A tensioner's arm needs 2.45 N m about its pivot at nominal, and swings 24 degrees toward slack and 26 degrees toward load from there. The spring works between a fixed bracket edge, 23.6 mm from the pivot at 148 degrees, and a radial face of the arm, from 22.4 mm out, which stands at -27 degrees at nominal; angles run anticlockwise from the front. The arm is pushed clockwise. The room is a ring round the pivot, 44.6 mm across outside. Inside it are a fixed flange of 33.8 mm and, higher up, the arm's boss, up to 33.5 mm. The height runs from the bracket's plate, 6 mm over the engine, to the arm's roof at 20.8 mm, which comes down to 18.8 mm in a strip 16 mm wide, with sides sloping at 45 degrees, at 55 degrees at nominal. The belt flutters, it gets to 120 C, and oil mist gets in. Make it for 300,000 units a year.

Torque and room together settle the wire. With 3 mm wire, a 38 mm mean diameter and 3.53 turns, the rate is 206,000 × 3⁴ / (64 × 38 × 3.53) = 1,944 N mm a radian, or 34 a degree. Winding it 72 degrees gives 2.45 N m.

The load tightens the coils. The program draws them wound by 93 degrees, at 38 mm and 3.53 turns. Slack, with 3.27 turns, they are 44.0 mm across, just inside the room; fully wound they are 34.9 mm inside, about 0.5 mm a side larger than the flange. They don't run free of it: both hooks are pushed the same way, with about 150 N each at the load end, so the first turn leans on the flange and the last on the boss. The pitch of 3.3 mm leaves 0.3 mm between turns, and the coils stand 14.6 mm high and pass 0.4 mm under the roof's low strip.

At the load end it carries 98 × 34 = 3,330 N mm, about 1,330 MPa in the wire. That asks for oil-tempered CrSi spring steel, stress relieved, shot peened and preset, then phosphated and oiled. Each end is a hook turned outward on a 5 mm radius, 1.7 wires, formed in the same run as the coils.

The part in FreeCAD (millimetres):

```python
"""Torsion spring, drawn wound by 93 degrees, as it stands with the arm 21 degrees toward load from nominal.

Slack, after presetting, it has 3.27 turns of 41.0 mm mean diameter: coil it for that, not to the shape drawn.
The origin is on the pivot's axis, 7.5 mm over the engine, level with the wire's centre at the bracket's end.
x points to the brief's 156.5 degrees, where the coils begin, and z to the front.
"""

import FreeCAD as App
import Part
from FreeCAD import Vector
from math import acos, atan2, cos, degrees, hypot, radians, sin, tan

SHEET = 1.5  # of the bracket
BASE_Z = 4.5
TAB_AT = 23
SPRING_TAB_ANGLE = 161
SPRING_TAB_W = 10.5
STOP_TAB_ANGLE, STOP_TAB_W, STOP_TAB_H = 15, 14, 9.5
DRAFT = 1.5
ROOF_Z = 20.8
ROOM_R = 22.3
FREE_STOP, LOAD_STOP = -45, 5  # from the pose drawn, 21 degrees toward load from nominal
WIRE_D = 3
COIL_R, HOOK_R, HOOK_ANGLE, HOOK_L = 19, 5, 78, 4
WHOLE_TURNS = 3
COIL_PITCH = 3.3


def slope(height, angle):
    return height * tan(radians(angle))


def hook_lag(corner_r):
    """The angle from the coil's end to a corner at this radius that the spring's hook bears on."""
    centre, inside = COIL_R + HOOK_R, HOOK_R - WIRE_D / 2
    return degrees(acos((centre**2 + corner_r**2 - inside**2) / (2 * centre * corner_r)))


STOP_HALF = degrees(atan2(STOP_TAB_W / 2 - slope(ROOF_Z - BASE_Z - STOP_TAB_H + SHEET, DRAFT), TAB_AT))  # where the drafted stop faces meet the tab
STOP_GAP = STOP_TAB_ANGLE - STOP_HALF - LOAD_STOP, STOP_TAB_ANGLE + STOP_HALF - FREE_STOP
COIL_START = SPRING_TAB_ANGLE - degrees(atan2(SPRING_TAB_W / 2, TAB_AT)) + hook_lag(hypot(TAB_AT, SPRING_TAB_W / 2))
TURNS = WHOLE_TURNS + (STOP_GAP[0] - hook_lag(ROOM_R + 0.1) - COIL_START) % 360 / 360  # the upper hook bears on the arm's radial face, which is also its load stop


def spring_path():
    """Right-hand coils with a hook turned outward at each end, and the straight end of the arm's hook."""
    coil = Part.makeHelix(COIL_PITCH, COIL_PITCH * TURNS, COIL_R)
    a = radians(HOOK_ANGLE)
    bend_mid = Vector(COIL_R + HOOK_R - HOOK_R * cos(a / 2), -HOOK_R * sin(a / 2), 0)
    bend_end = Vector(COIL_R + HOOK_R - HOOK_R * cos(a), -HOOK_R * sin(a), 0)
    tip = bend_end + Vector(sin(a), -cos(a), 0) * HOOK_L
    bend = Part.Arc(Vector(COIL_R, 0, 0), bend_mid, bend_end).toShape()
    straight = Part.LineSegment(bend_end, tip).toShape()
    turn = App.Placement(Vector(0, 0, COIL_PITCH * TURNS), App.Rotation(Vector(0, 0, 1), 360 * TURNS))
    flip = App.Placement(Vector(0, 0, 0), App.Rotation(Vector(1, 0, 0), 180))
    last = (turn * flip).toMatrix()
    arm_end = straight.transformed(last)
    return Part.Wire([straight, bend, *coil.Edges, bend.transformed(last), arm_end]), arm_end


path, arm_end = spring_path()
arm_root, arm_tip = [v.Point for v in arm_end.Vertexes]
profile = Part.Wire(Part.Circle(arm_tip, arm_root - arm_tip, WIRE_D / 2).toShape())
spring = path.makePipeShell([profile], True, False)

result = spring
Part.show(result)
```
